This block carries the pivot of a see-saw that holds a robot's drive wheel and front castor. It stands on the chassis floor. 200 a year, two per robot.

Requirements, measured from the pivot axis, which runs across the robot:
- The floor's top is 24 mm below the axis. It is 8 mm steel and may be drilled, tapped and reamed.
- A 16 mm pin turns 2° each way in two flanged composite bushes: 18 mm outside, 10 long overall, with a flange 24 mm across and 1 thick.
- The see-saw's two plates are 29 mm apart and must turn freely, with little side play.
- A gearmotor flange lies 25 mm ahead of the axis; a cross tie lies 22 mm above it, and another 48 mm behind it. The upper tie has a 12 mm hole, 16 mm behind the axis, to let a screw and its key through.
- Load on the pivot: 1.6 kN downward, with braking forces along the robot.
- The see-saw must come off and go back without realignment.
- Dry indoor floors, some dust.

The block is small, solid and has one accurate bore, so I saw it from bright C45 flat bar and mill it. It is 45 mm long, 38 high and 26.4 wide. With a 1 mm bush flange on each side it fills 28.4 of the 29 mm gap, leaving 0.6 mm of play.

The 18 mm bore takes a bush from each end. Their pressure is 1,600 / (2 × 16 × 10) = 5 MPa, which is light. At 45 mm long, the front face stays 2.5 mm from the gearmotor, enough for the 2° swing.

Two M6 screws pass down through the block, 16 mm ahead of and behind the axis, leaving 3.7 mm of steel beside the bore. For refitting without alignment, the foot has two 8.03 mm holes for dowels standing in the floor. One dowel is round; the other is a diamond pin, relieved along the line between them, to take up the error in their distance. They sit on a diagonal, since in line at the same spacing they would run into the screw holes. They are 9 mm deep, so even the drill's point stops short of the bore.

The part in FreeCAD (millimetres):

```python
"""Pivot block. About the pivot, which runs along z; x runs along the robot, and y is up."""

import math
import FreeCAD as App
import Part
from FreeCAD import Vector

SIDES = (1, -1)  # the two ways along an axis
CLEAR = {3: 3.4, 4: 4.5, 5: 5.5, 6: 6.6, 8: 9}  # clearance holes, ISO 273
LEAD_IN = 0.5
DOWEL_D = 8
DOWEL_DEPTH = 9
DOWEL_SLIP = DOWEL_D + 0.03
GROUND_GAP = 8
FLOOR_T = 8
FLOOR_Z = GROUND_GAP + FLOOR_T
PIVOT_Z = 40
TRUNNION_L, TRUNNION_H, TRUNNION_W, TRUNNION_PITCH, TRUNNION_DOWEL = 45, 38, 26.4, 32, 6.5
BUSH_D = 18


def under(d):
    """The drill before a reamer."""
    return round(d - 0.2, 1) if d <= 13 else round(d) - 0.5


def over_drilled(d, depth, drill, floor):
    """A blind hole, down from z = 0, over a drilled one with its 118 degree point."""
    bore = Part.makeCylinder(d / 2, depth, Vector(0, 0, -depth))
    drilled = Part.makeCylinder(drill / 2, floor, Vector(0, 0, -floor))
    point = Part.makeCone(drill / 2, 0, drill / 2 / math.tan(math.radians(59)), Vector(0, 0, -floor), Vector(0, 0, -1))
    return bore.multiFuse([drilled, point]).removeSplitter()


def dowel_hole():
    """Blind, down from z = 0, with a lead-in."""
    hole = over_drilled(DOWEL_SLIP, DOWEL_DEPTH, under(DOWEL_SLIP), DOWEL_DEPTH + 1)
    lead_in = Part.makeCone(DOWEL_SLIP / 2, DOWEL_SLIP / 2 + LEAD_IN, LEAD_IN, Vector(0, 0, -LEAD_IN))
    return hole.fuse(lead_in).removeSplitter()


def mouths(part, *bores):
    """The rims of the through bores of these diameters."""
    return [e for e in part.Edges if isinstance(e.Curve, Part.Circle) and e.isClosed() and any(abs(2 * e.Curve.Radius - d) < 0.01 for d in bores)]


TRUNNION_FOOT = FLOOR_Z - PIVOT_Z
TRUNNION_HOLES = [Vector(a * TRUNNION_PITCH / 2, TRUNNION_FOOT, 0) for a in SIDES]
TRUNNION_DOWELS = [Vector(a * TRUNNION_DOWEL, TRUNNION_FOOT, -a * TRUNNION_DOWEL) for a in SIDES]

block = Part.makeBox(TRUNNION_L, TRUNNION_H, TRUNNION_W, Vector(-TRUNNION_L / 2, TRUNNION_FOOT, -TRUNNION_W / 2))
block = block.cut(Part.makeCylinder(BUSH_D / 2, TRUNNION_W, Vector(0, 0, -TRUNNION_W / 2)))
block = block.makeChamfer(LEAD_IN, mouths(block, BUSH_D))
for point in TRUNNION_HOLES:
    block = block.cut(Part.makeCylinder(CLEAR[6] / 2, TRUNNION_H, point, Vector(0, 1, 0)))
hole = dowel_hole()
foot_up = App.Rotation(Vector(1, 0, 0), 90)  # the hole's mouth faces -y
for point in TRUNNION_DOWELS:
    block = block.cut(hole.transformed(App.Placement(point, foot_up).toMatrix()))

result = block.removeSplitter()
Part.show(result)
```
